- Front edge of a desk's sloping right side: it covers the side panel's edge, and the shut flap rests on it.
- Datum: the lower end of its front face. The slope leans back 36° from vertical and runs 328 mm up this face to the level underside of the desk top.
- Below stands an upright post, 42 wide and 25 thick. Its outer edge is rounded to 4 mm, with a half-round groove 4 wide, 9 mm in from the outside. The lines should run on.
- The side panel is 18 thick, flush outside, with its edge 15 behind the face.
- The flap's lip covers the inner 7 mm of the face. The flap weighs about 4 kg and may drop shut.
- A lock rail, 25 thick, butts against the inner edge, with one 8 × 30 dowel 317 mm up and 12.5 behind the face.
- A 16 mm strip is glued to the inner edge, starting 18 behind the face.
- Heated homes; 150 a year.

The flap knocks on this face and the post's moulding has to carry on up it, so it is solid mahogany with the grain along the slope, 42 mm wide like the post. The same cutters make the 4 mm round and the groove.

The lower end is cut at 18°, half the bend. Post and edging then meet in a mitre, and the moulding turns the corner without a step. The upper end is cut at 36°, so that it lies level under the desk top.

At the back, a rebate 18 wide and 10 deep takes the side panel. It leaves 15 mm of wood over the plywood's edge, and gives glue on that edge and on 10 mm of the panel's inner face. The inner part keeps the full 25 mm, which leaves the strip 7 mm of edge to be glued to. The dowel hole is 18 mm deep, 3 more than half the dowel, as room for glue and the drill's point.

The part in CadQuery (millimetres):

```python
"""Slope edging right."""

from math import cos, radians, sin, tan
import cadquery as cq

PANEL = 18
DOWEL_D, DOWEL_L = 8, 30
DOWEL_ROOM = 3  # for glue and the drill's point
DOWEL_HOLE = DOWEL_L / 2 + DOWEL_ROOM
SMALL_R = 2
BEAD_R = 4
STILE_W, STILE_T, STILE_FACE, QUIRK_X = 42, 25, 15, 9
CASE_H = 1012
DECK_Z = 717
SLANT = 54
LEAN = 90 - SLANT
GAP = 1  # from the hinge pin to deck and flap
HINGE_Y, HINGE_Z = -GAP, DECK_Z + GAP
FLAP_L = 323
REBATE = 15
SEAT = GAP + REBATE  # the plane on which the lip lies when shut
LOCK_RAIL_Y = FLAP_L + 1.5
LOCK_DOWEL_Y = LOCK_RAIL_Y + 16
SIN, COS = sin(radians(SLANT)), cos(radians(SLANT))


def slope_z(y, out):
    return HINGE_Z + ((y - HINGE_Y) * SIN + out) / COS


def up_slope(z, out):
    return (z - HINGE_Z - out * COS) / SIN


KNEE_Z = slope_z(0, SEAT)


def stile(length, foot=0, head=0):
    """The beaded upright, rebated for a side panel; its ends slope by `foot` and `head` degrees."""
    blank = length + 2 * STILE_T
    quirk = cq.Workplane("XY", origin=(-QUIRK_X, 0, -STILE_T)).circle(SMALL_R).extrude(blank)
    foot_rise, head_rise = tan(radians(foot)), tan(radians(head))
    y0, y1 = -STILE_T, 2 * STILE_T
    between_ends = (
        cq.Workplane("YZ")
        .polyline([
            (y0, y0 * foot_rise),
            (y1, y1 * foot_rise),
            (y1, length + y1 * head_rise),
            (y0, length + y0 * head_rise),
        ])
        .close()
        .extrude(STILE_W + 1, both=True)
    )
    return (
        cq.Workplane("XY", origin=(0, 0, -STILE_T))
        .polyline([(0, 0), (0, STILE_FACE), (-PANEL, STILE_FACE), (-PANEL, STILE_T), (-STILE_W, STILE_T), (-STILE_W, 0)])
        .close()
        .extrude(blank)
        .edges("|Z and <Y and >X").fillet(BEAD_R)
        .edges("|Z and <Y and <X").fillet(SMALL_R)
        .cut(quirk)
        .intersect(between_ends)
    )


dowel_hole = (
    cq.Workplane("YZ", origin=(-STILE_W, STILE_T / 2, LOCK_DOWEL_Y - up_slope(KNEE_Z, SEAT)))
    .circle(DOWEL_D / 2)
    .extrude(DOWEL_HOLE)
)

result = stile((CASE_H - KNEE_Z) / SIN, foot=LEAN / 2, head=LEAN).cut(dowel_hole)
```
